This plate is the floor of a small soccer robot, runs 2 mm above carpet inside a 180 mm circle, and is needed eight times a year. From the robot's centre on the underside, x forward, it carries feet tapped M3 at (36, ±49.4), (19.2, ±60.3), (−45.5, ±40.8), (−31.3, ±54.9), (−80.5, ±17.5), (46.5, ±38), (61.5, ±35.5) and (31, 0), and the kicker's at (−44.5, ±6) and (17.3, ±17), which pass on a 2 kN jolt along x. It must clear four 54 mm wheels at ±57° and ±135°, whose gear screws start 66.4 mm out with axles 24.5 mm up that pass 2.3 mm beside the centre (the front pair ahead of it, the rear pair behind), a 60.6 mm wide scoop ahead of x = 46, and a 200 V coil, 38 × 29.8 mm about x = −6, that hangs to 0.55 mm above the underside and needs a flush insulating sheet below it.

I mill it from 3 mm 7075 plate, because at eight a year a profile this full of holes needs no tool. The kicker's jolt is about 500 N a screw. The countersink is 1.66 mm deep and leaves 1.34 mm of straight hole, which alone would bear 500 / (3 × 1.34) = 124 MPa. 7075-T6 yields near 500 MPa, so 3 mm is enough.

All 19 screws are countersunk from below, since a head standing proud would drag on the carpet. The rim has a radius of 88.5 mm. The wheel notches end 66 mm out, 0.4 mm short of the gear screws. At the front two prongs leave a mouth of 61.6 mm, 0.5 mm a side for the scoop.

The coil sits in a 38.5 × 32 mm opening. Round it the underside has a rebate 0.5 mm deep for the insulating sheet, tapered at the front to miss the countersinks at (17.3, ±17). Two slots near the flanks take cable ties, and spare 3.4 mm holes are left for later brackets.

The part in CadQuery (millimetres):

```python
"""Base plate. Origin: the robot's centre, on the underside."""

from math import cos, hypot, radians, sin, sqrt
import cadquery as cq

CLEAR = {1.6: 1.8, 2: 2.4, 2.5: 2.9, 3: 3.4}  # clearance holes
SUNK_HEAD = 2.24  # ISO 10642: head diameter over thread diameter
FRONT_ANGLE, REAR_ANGLE = 57, 135
AXLE_SHIFT = -2.3
MOUNT_R, MOUNT_T = 57, 8  # inner face and thickness of a motor mount
MOUNT_FOOT_HOLES = (-1, 19)
BASE_T = 3
BASE_R = 88.5
BASE_NOTCH_R = 66
BASE_NOTCH = 26
BASE_FRONT, PRONG_X, PRONG_Y = 42, 67, 30.8
PILLAR = (-80.5, 17.5)
SPARE_HOLES = ((4, 21.6), (6.3, 37.6), (13.6, 33.2), (-11.3, 35.5), (-16, 29.4), (-7.3, 81.8))  # for encoder brackets and cover
SPARE_D, HOOK_HOLE, HOOK_HOLE_D = 3.4, (-74, 18.7), 2.5
TIE_SLOT, TIE_SLOT_SIZE = (4, 54.2), (12, 2)
OPENING_W, OPENING_R, CROSS_SLOT_X, CROSS_SLOT_SIZE = 32, 1.3, -20.3, (37, 2.5)
SKID = ((-30, 19.3), (12, 19.3), (17, 8))
SKID_R = 2.5
SKID_T = 0.5
GUIDE_X = -48
GUIDE_SCREW_X = 3.5
GUIDE_SCREW_Y = 6
SUPPORT_X = 13
SUPPORT_T = 8.5
SUPPORT_SCREW_Y = 17
CHIP_GAP = 0.25
CHIP_X = -25
ANCHOR_X = 31
PIVOT_X = 48
FORK_SCREWS = ((-1.5, 38), (13.5, 35.5))
WHEELS = {"LF": (FRONT_ANGLE, 1), "LR": (REAR_ANGLE, -1), "RR": (-REAR_ANGLE, 1), "RF": (-FRONT_ANGLE, -1)}  # angle, hand
MOUNT_MID = MOUNT_R + MOUNT_T / 2
KEY_X = SUPPORT_X + SUPPORT_T / 2
CHIP_L = SUPPORT_X - CHIP_X


def polar(r, angle):
    return r * cos(radians(angle)), r * sin(radians(angle))


def both_sides(points):
    return [(x, side * y) for side in (1, -1) for x, y in points]


def plan(wheel, radius, aside):
    """x, y of a place on a wheel's module."""
    angle, hand = WHEELS[wheel]
    (ax, ay), (bx, by) = polar(radius, angle), polar(hand * (aside + AXLE_SHIFT), angle + 90)
    return ax + bx, ay + by


def rim(wheel, circle, aside):
    """Where a line beside a wheel's axle meets a circle about the robot's centre."""
    return plan(wheel, sqrt(circle**2 - (aside + AXLE_SHIFT) ** 2), aside)


def mirrored(half, height, arcs=None):
    """A plate from the corners (x, y, fillet) of its +y half; arcs gives the radius, about the origin, of the side that starts at a corner."""
    corners = half + [(x, -y, r) for x, y, r in half[::-1]]
    profile = cq.Workplane("XY").moveTo(*corners[0][:2])
    for k, (a, b) in enumerate(zip(corners, corners[1:])):
        if arcs and k in arcs:
            mx, my = a[0] + b[0], a[1] + b[1]
            scale = arcs[k] / hypot(mx, my)
            profile = profile.threePointArc((mx * scale, my * scale), b[:2])
        else:
            profile = profile.lineTo(*b[:2])
    body = profile.close().extrude(height)
    for x, y, radius in corners:
        body = body.edges(cq.selectors.NearestToPointSelector((x, y, height / 2))).fillet(radius)
    return body


MOUNT_FEET = [plan(wheel, MOUNT_MID, aside) for wheel in WHEELS for aside in MOUNT_FOOT_HOLES]
KICKER_FEET = both_sides([(GUIDE_X + GUIDE_SCREW_X, GUIDE_SCREW_Y), (KEY_X, SUPPORT_SCREW_Y)])
FORK_FEET = both_sides([(PIVOT_X + x, y) for x, y in FORK_SCREWS])
BASE_SCREWS = KICKER_FEET + FORK_FEET + both_sides([PILLAR]) + MOUNT_FEET + [(ANCHOR_X, 0)]


def skid_rebate():
    return mirrored([(x, y, SKID_R) for x, y in SKID], SKID_T)


def from_below(points):
    """Points in the underside's workplane, whose x and y are the robot's y and x."""
    return [(y, x) for x, y in points]


half = [(BASE_FRONT, PRONG_Y, 3.3), (PRONG_X, PRONG_Y, 2), (PRONG_X, plan("LF", BASE_NOTCH_R, -BASE_NOTCH)[1], 3), (*plan("LF", BASE_NOTCH_R, -BASE_NOTCH), 4),
        (*plan("LF", BASE_NOTCH_R, BASE_NOTCH), 4), (*rim("LF", BASE_R, BASE_NOTCH), 8), (*rim("LR", BASE_R, BASE_NOTCH), 8),
        (*plan("LR", BASE_NOTCH_R, BASE_NOTCH), 4), (*plan("LR", BASE_NOTCH_R, -BASE_NOTCH), 4), (*rim("LR", BASE_R, -BASE_NOTCH), 8)]
plate = mirrored(half, BASE_T, {5: BASE_R, 9: BASE_R, 13: BASE_R})

# the chip coil is sunk in this opening
opening = (
    cq.Workplane("XY")
    .box(CHIP_L + 2 * CHIP_GAP, OPENING_W, BASE_T, centered=(True, True, False))
    .edges("|Z")
    .fillet(OPENING_R)
    .translate((CHIP_X + CHIP_L / 2, 0, 0))
)
plate = plate.cut(opening)
plate = plate.pushPoints([(CROSS_SLOT_X, 0)]).slot2D(*CROSS_SLOT_SIZE, 90).cutThruAll()
for side in (1, -1):
    plate = plate.pushPoints([(TIE_SLOT[0], side * TIE_SLOT[1])]).slot2D(*TIE_SLOT_SIZE, side * FRONT_ANGLE).cutThruAll()
plate = plate.cut(skid_rebate())

plate = (
    plate.copyWorkplane(cq.Workplane("YX"))
    .pushPoints(from_below(BASE_SCREWS))
    .cskHole(CLEAR[3], 3 * SUNK_HEAD, 90)
    .pushPoints(from_below(both_sides(SPARE_HOLES)))
    .hole(SPARE_D)
    .pushPoints(from_below(both_sides([HOOK_HOLE])))
    .hole(HOOK_HOLE_D)
)

result = plate
```
